A furnace's exhaust pipe needs a branch for a vacuum gauge. Measure from the pipe's axis.
- The pipe lies level and is 28 mm outside with a 2 mm wall. It has a 16 mm hole in its top, and the branch is welded on over it.
- The gauge connects by a KF16 flange to ISO 2861: rim 30 mm across and 3 mm thick, back tapered at 15°, recess 17.2 mm by 2.5 mm deep.
- The clamp is 45 mm across and 16 mm wide, centred 2 mm above the flange's face. It is put on by hand and wants at least 15 mm free between it and the pipe.
- Gas side: rough vacuum to 0.05 mbar, oxygen at times; no crevice that can't be cleaned.
- 300 a year.

Flange and neck are one turned piece of 304 stainless, so the only weld is the one at the pipe. A bought flange on a cut tube would add a second seam to leak-test.

The rim, taper and recess follow ISO 2861. Below them the neck is 20 mm outside with a 16 mm bore, which matches the hole in the pipe and leaves a 2 mm wall, equal to the pipe's, so both edges melt evenly under the torch.

The face stands 40 mm above the pipe's axis. The clamp's underside is then at 34 mm and the top of the pipe at 14, which leaves 20 mm for fingers.

The lower end is coped with a 28 mm cutter across the neck, so it sits on the pipe all round and is welded from outside. The weld must go right through the neck's 2 mm wall, with argon inside the pipe; if it stops short, a slit between neck and pipe stays open to the gas, and polishing can't reach into it. The inside is polished after welding.

The model, in FreeCAD:

```python
"""Gauge port, drawn upside down: the flange's face lies on z = 0, the pipe's axis runs along x at z = 40."""

import math
import FreeCAD as App
import Part
from FreeCAD import Vector

RIGHT = Vector(1, 0, 0)
KF_RIM = 3
KF_TAPER = 15
KF_RECESS = 2.5
KF25, KF16 = (40, 26.2, 28, 24), (30, 17.2, 20, 16)  # rim, recess, tube, bore
PIPE_D = KF25[2]
GAUGE_PORT_H = 40


def turned(*points):
    """Half a section through z, from (diameter, z) pairs."""
    corners = [Vector(d / 2, 0, z) for d, z in points]
    return Part.Face(Part.makePolygon(corners + corners[:1]))


def rim_back(rim_d, d, rim, taper):
    """The thickness of a clamp flange at diameter d."""
    return rim + (rim_d - d) / 2 * math.tan(math.radians(taper))


def kf_flange(size, length):
    """An ISO 2861 flange with its face on z = 0."""
    rim, recess, tube, bore = size
    section = turned(
        (bore, KF_RECESS),
        (recess, KF_RECESS),
        (recess, 0),
        (rim, 0),
        (rim, KF_RIM),
        (tube, rim_back(rim, tube, KF_RIM, KF_TAPER)),
        (tube, length),
        (bore, length),
    )
    return section.revolve(Vector(0, 0, 0), Vector(0, 0, 1), 360)


part = kf_flange(KF16, GAUGE_PORT_H)
pipe = Part.makeCylinder(PIPE_D / 2, 2 * PIPE_D, Vector(-PIPE_D, 0, GAUGE_PORT_H), RIGHT)

result = part.cut(pipe)
Part.show(result)
```
